Two rails hold a gripper's sliding jaws down and in line. One shape must serve both sides when turned half round. Datum for the right-hand rail: centre of the housing's top face, y along the travel, z up; sizes in mm.

- Housing 43 × 43, with M3 threads at (18.5, ±13.5) and reamed holes for 2 mm dowels at (14.5, ±16.5).
- Jaws: feet 14.94 wide, up to z 2.47; necks 10.8 wide; heads 14.94 wide from z 5.8. Each is 21.2 long, and its outer end travels from y ±21.5 to ±28.5.
- A slider rubs under the rail and presses up with as much as 134 N.
- A cover is held by an M2 screw at (12, 0).
- Switch brackets need two M3 threads.
- The rail must lift off the housing for service; the dowels are held fast in the rail and come up with it.
- Loads: 257 N sideways; 154 N up or down at a jaw's end.
- Greased, indoors. 2,000 a year.

A lip 1.8 mm wide and 3.3 thick fills the space between the jaws' feet and heads. The wall below it, at x 7.5, takes the sideways push. Both wear, so I choose stainless 420: it resists rust without plating, and the lip can be induction hardened, then ground.

The rail is 54 mm long, 5.5 past the housing at each end. An open jaw then keeps 19.7 of its 21.2 mm between the rails. The overhanging ends taper at 27°, since only the part near the slot carries load.

Thickness is 5.8 mm, up to the jaws' heads. Counterbores 3.1 mm deep sink the screw heads and leave 2.7 mm to clamp. They open to the outer edge.

Two free M3 threads at (18.5, ±7.5) go right through. They take the brackets, and a screw turned into them jacks the rail off. All holes mirror about y 0, so one part, milled from flat bar in two set-ups, fits either side.

The part in CadQuery (millimetres):

```python
"""Guide. The right-hand guide, with its origin on the middle of the slot's floor. Turned half round, it is the left-hand one."""

import math
import cadquery as cq

THREAD_MOUTH = 0.15  # countersink beyond a thread's major diameter
BODY_W = 43
GUIDE_T = 5.8
GUIDE_TIP, TIP_X, TAPER = 27, 8.7, 27  # the ends overhang the body, and taper toward the slot
SLOT_W, SLOT_H = 15, 2.5  # the way of the jaws' feet, under the lips
LIP_X, LIP_EDGE = 5.7, 0.5
GUIDE_EDGE = 0.2
LIP_CORNER, TIP_CORNER, OUTER_CORNER = 0.5, 1, 1
SCREW_X, SCREW_Y, SCREW_HOLE = 18.5, 13.5, 3.4
NOTCH_W, NOTCH_DEPTH = 6, 3.1  # the counterbores are open to the outer edge
SENSOR_M, SENSOR_Y = 3, 7.5  # free threads for the brackets of inductive switches; they go through, and jack the guides off the body for service
DOWEL_X = 14.5
DOWEL_Y = 16.5
BRIDGE_SCREW_X = 12
SMALL_M = 2
DOWEL_D = 2
TAPER_Y = GUIDE_TIP - (BODY_W / 2 - TIP_X) * math.tan(math.radians(TAPER))
GUIDE_OUTLINE = [  # x, y, corner radius
    (LIP_X, -GUIDE_TIP, LIP_CORNER), (TIP_X, -GUIDE_TIP, TIP_CORNER), (BODY_W / 2, -TAPER_Y, OUTER_CORNER),
    (BODY_W / 2, TAPER_Y, OUTER_CORNER), (TIP_X, GUIDE_TIP, TIP_CORNER), (LIP_X, GUIDE_TIP, LIP_CORNER),
]
SIDES = (-1, 1)

guide = cq.Workplane("XY").polyline([(x, y) for x, y, _ in GUIDE_OUTLINE]).close().extrude(GUIDE_T)
for x, y, radius in GUIDE_OUTLINE:
    guide = guide.edges(cq.selectors.NearestToPointSelector((x, y, GUIDE_T / 2))).fillet(radius)
guide = guide.faces("|Z").edges().chamfer(GUIDE_EDGE)

# rebate under the lip
wall = SLOT_W / 2
rebate = (
    cq.Workplane("XZ")
    .polyline([(0, 0), (wall + GUIDE_EDGE, 0), (wall, GUIDE_EDGE), (wall, SLOT_H), (LIP_X + LIP_EDGE, SLOT_H),
               (LIP_X, SLOT_H + LIP_EDGE), (0, SLOT_H + LIP_EDGE)])
    .close()
    .extrude(GUIDE_TIP, both=True)
)
guide = guide.cut(rebate)

top = cq.Workplane("XY", origin=(0, 0, GUIDE_T))
guide = (
    guide.copyWorkplane(top)
    # open counterbores
    .pushPoints([(SCREW_X + NOTCH_W / 2, side * SCREW_Y) for side in SIDES])
    .slot2D(2 * NOTCH_W, NOTCH_W)
    .cutBlind(-NOTCH_DEPTH)
    .pushPoints([(SCREW_X, side * SCREW_Y) for side in SIDES])
    .hole(SCREW_HOLE)
    .pushPoints([(DOWEL_X, side * DOWEL_Y) for side in SIDES])
    .hole(DOWEL_D)
    .pushPoints([(SCREW_X, side * SENSOR_Y) for side in SIDES])
    .cskHole(SENSOR_M, SENSOR_M + 2 * THREAD_MOUTH, 90)
    .pushPoints([(BRIDGE_SCREW_X, 0)])
    .cskHole(SMALL_M, SMALL_M + 2 * THREAD_MOUTH, 90)
)

result = guide
```
